Two of these hold a 29 kg battery down in a robot's hull, forty a year in all. The pack is 300 mm wide and 200 high, and stands on the floor. Measure from the pack's centreline and the floor.

At 166 mm to each side is a steel pad with an M8 thread. Its top is 12 mm above the floor and measures 30 mm across the hull by 40 along it. On the battery's top lie foam pads 60 mm long, 40 wide and 4 thick, centred 116 mm to each side; they should be squeezed to 3 mm. An electrical plate passes 241 mm above the floor, and the hull walls stand 227 mm out. The pack must stay put through 2 g upward jolts on a truck. The hull is dry but the air is salty.

The load is 29 × 9.81 × 2 = 569 N, so 285 N a strap and 142 N a leg. A folded hat section in 2 mm S235, 40 mm wide, is enough and needs only a laser and a brake. Powder coat keeps salt air off it.

Inside, the hat is 302 mm wide, 1 mm clear of the pack on each side. It is 191 mm high, so from pads 12 mm up it ends 203 mm above the floor and squeezes the foam by 1 mm. The foam lies near the corners, 35 mm from the legs. Taking no help from the corners' stiffness, the top bends at 142 × 35 / 26.7 = 187 MPa, under the yield of 235.

The feet reach 30 mm outward from the legs' inner faces, with a 9 mm hole at 166 mm. A socket head sits there clear of the bend, and a key reaches it from above.

CAD program (FreeCAD, mm):

```python
"""Battery strap. x = 0 is the pack's centreline; z = 0 is the underside of the feet, on the pads 12 mm above the floor."""

import FreeCAD as App
import Part
from FreeCAD import Vector

CLEAR = {3: 3.4, 4: 4.5, 5: 5.5, 6: 6.6, 8: 9, 10: 11}
BATTERY = (300, 390, 200)
STRAP_T = 2
STRAP_W = 40
STRAP_FOOT = 30
STRAP_GAP = 3
CHOCK = 12
STRAP_BOLT_X = BATTERY[0] / 2 + 1 + STRAP_FOOT / 2


def bend(shape, corners, radius):
    """Round the edges across the strap that pass through corners (x, z)."""
    points = [Vector(u, 0, v) for u, v in corners]
    edges = [e for e in shape.Edges if any(e.CenterOfMass.distanceToPoint(p) < 1e-3 for p in points)]
    return shape.makeFillet(radius, edges)


def holes(shape, d, depth, points):
    return shape.cut([Part.makeCylinder(d / 2, depth, Vector(u, v, 0)) for u, v in points])


x, h = BATTERY[0] / 2 + 1, BATTERY[2] + STRAP_GAP - CHOCK
near = [(-x - STRAP_FOOT, 0), (-x, 0), (-x, h), (x, h), (x, 0), (x + STRAP_FOOT, 0)]
far = [
    (-x - STRAP_FOOT, STRAP_T),
    (-x - STRAP_T, STRAP_T),
    (-x - STRAP_T, h + STRAP_T),
    (x + STRAP_T, h + STRAP_T),
    (x + STRAP_T, STRAP_T),
    (x + STRAP_FOOT, STRAP_T),
]
section = [Vector(u, -STRAP_W / 2, v) for u, v in near + far[::-1]]
strap = Part.Face(Part.makePolygon(section + section[:1])).extrude(Vector(0, STRAP_W, 0))

# bent with an inside radius of one thickness
strap = bend(strap, [far[1], near[2], near[3], far[4]], STRAP_T)
strap = bend(strap, [near[1], far[2], far[3], near[4]], 2 * STRAP_T)

strap = holes(strap, CLEAR[8], STRAP_T, [(s * STRAP_BOLT_X, 0) for s in (-1, 1)])

result = strap
Part.show(result)
```
